The robot's rear cover doubles as the battery's door, and a technician takes it off from outside with one screwdriver. We need the piece of the frame that its screw holds on to, one at each side.

Heights are above the ground, distances from the robot's middle toward the rear. The frame's floor is a 3 mm steel sheet with its underside at 25. It has a notch 24.25 wide that runs from 390.8 to the sheet's edge at 397. The cover is 3 mm plastic. Its inner face stands at 397.2 at a height of 70 and leans 1° outward going down. The M4 screw comes in level at a height of 60.

Someone may pull or push the cover with 250 N, and one lug may get all of it. The frame is painted after welding. 400 a year.

The screw sits 32 mm above the floor sheet, so this is a short upright cantilever. I cut it from 6 mm S235, which welds into the floor's notch and is painted with the frame.

A pull acts at the screw, but a pushed cover meets the lug's top edge first, 42 mm above the sheet. At 24 mm wide, 250 N × 42 mm = 10.5 N m over 144 mm³ gives 73 MPa, far below yield. The 6 mm also give the M4 thread one and a half diameters, so no nut is needed behind it.

The weak spot is the 3 mm floor sheet at the lug's foot, also S235. Over the lug's width alone it has 36 mm³, so the same 10.5 N m makes 292 MPa, and a full push may leave the sheet slightly bent. It folds only at 54 mm³ × 235 MPa = 12.7 N m. For that, the weld along the lug's inner face must go through the sheet's full thickness.

So as drawn, the lug's foot doesn't take the full push without yielding. The lug must become 32 mm wide and the floor's notch 32.25. The sheet then has 48 mm³ over the lug's width, and 10.5 N m makes 219 MPa, below yield.

The lug starts flush with the floor's underside and ends at a height of 70, 10 mm above the screw. Standing at 390.8, its outer face comes to 396.8. That leaves 0.4 mm to the cover at the top and about 0.6 at the screw, which takes up the scatter of a plastic wall. The upper corners are rounded to 6 mm.

CAD program (FreeCAD, mm):

```python
"""Door lug. Drawn flat: its y is the height above the ground, and its z runs toward the rear from 390.8."""

import FreeCAD as App
import Part
from FreeCAD import Vector

GROUND_GAP = 25
DOOR_LUG_W, DOOR_LUG_TOP, DOOR_SCREW_Z = 24, 70, 60  # the rear skirt is the battery's door, screwed from outside
PLATE_T = 6

lug = Part.makeBox(DOOR_LUG_W, DOOR_LUG_TOP - GROUND_GAP, PLATE_T, Vector(-DOOR_LUG_W / 2, GROUND_GAP, 0))
top_corners = [
    e for e in lug.Edges
    if abs(e.CenterOfMass.y - DOOR_LUG_TOP) < 1e-4 and abs(e.CenterOfMass.z - PLATE_T / 2) < 1e-4
]
lug = lug.makeFillet(6, top_corners)
lug = lug.cut(Part.makeCylinder(4 / 2, PLATE_T + 2, Vector(0, DOOR_SCREW_Z, -1)))

result = lug
Part.show(result)
```
